Both ends of a transformer's draw-out fuse cartridge need a metal end piece that passes 7 A from the fuse link to sprung fingers, under oil, and takes a 100 N pull. Measured from its outer face, it receives an M12 thread 17 mm long (a rod at one end of the cartridge; at the other, which goes in first, a plug with a tapered 17 mm head and a nose that clamps the link's flange), a seat at 22 mm for the link's 9.6 mm flange, a close hole for the link's 6 mm tip, and from 26 mm on a glued glass-resin tube of 15 mm. The fingers need a 19 mm cylinder from 7 to 31 mm and spring in to 16.6 mm when free; the whole must slide through them both ways and through a 20 mm bore, and we use 2,400 a year.

The two ends of the cartridge ask for the same interfaces, so one turned shape serves both. Free-cutting brass conducts well and threads cleanly.

The M12 thread is 18 mm deep, so the rod seats on the face before it runs out of thread. The plug stops sooner: its nose clamps the link's flange while its head is still 0.5 mm off the face. Behind it a 4 mm web has a 6 mm hole for the link, and its front is the seat for the link's flange. The socket beyond is 15.1 mm wide and 12 mm deep. Its glued area is π x 15 x 12 = 565 mm², so a 100 N pull puts only 0.18 N/mm² on the glue.

Outside, the 19 mm cylinder runs from 4 to 33 mm, a little longer than the fingers on each side. The tube end tapers over 5 mm to 15.9 mm. That is less than the fingers' free gap, so they ride up the slope instead of catching on an edge. The threaded end tapers to 17 mm, the width of the plug's head. That is more than the free gap, but the plug goes in ahead of it and has already spread the fingers.

The part in OpenSCAD (millimetres):

```openscad
// Ferrule.

$fn = 96;

TAP_DRILL = 10.2;  // for M12
M12 = 12;
FERRULE_D = 19;
FERRULE_L = 38;
FERRULE_SOCKET = 12;
FERRULE_CORE = 22;
FERRULE_THREAD = 18;
CARTRIDGE_D = 15;
LINK_D = 6;
PLUG_D = 17;

r = FERRULE_D / 2;
core = TAP_DRILL / 2;
web = FERRULE_SOCKET - FERRULE_L;
socket = CARTRIDGE_D / 2 + 0.05;

// A turned piece's outline as (radius, z).
module half_section() {
    polygon([
        [M12 / 2, 0],
        [M12 / 2, -FERRULE_THREAD],
        [core, -FERRULE_THREAD],
        [core, -FERRULE_CORE],
        [LINK_D / 2, -FERRULE_CORE],
        [LINK_D / 2, web],
        [socket, web],
        [socket, -FERRULE_L],
        [socket + 0.4, -FERRULE_L],
        [r, 5 - FERRULE_L],
        [r, -4],
        [PLUG_D / 2, 0]
    ]);
}

module ferrule() {
    rotate_extrude() half_section();
}

ferrule();
```
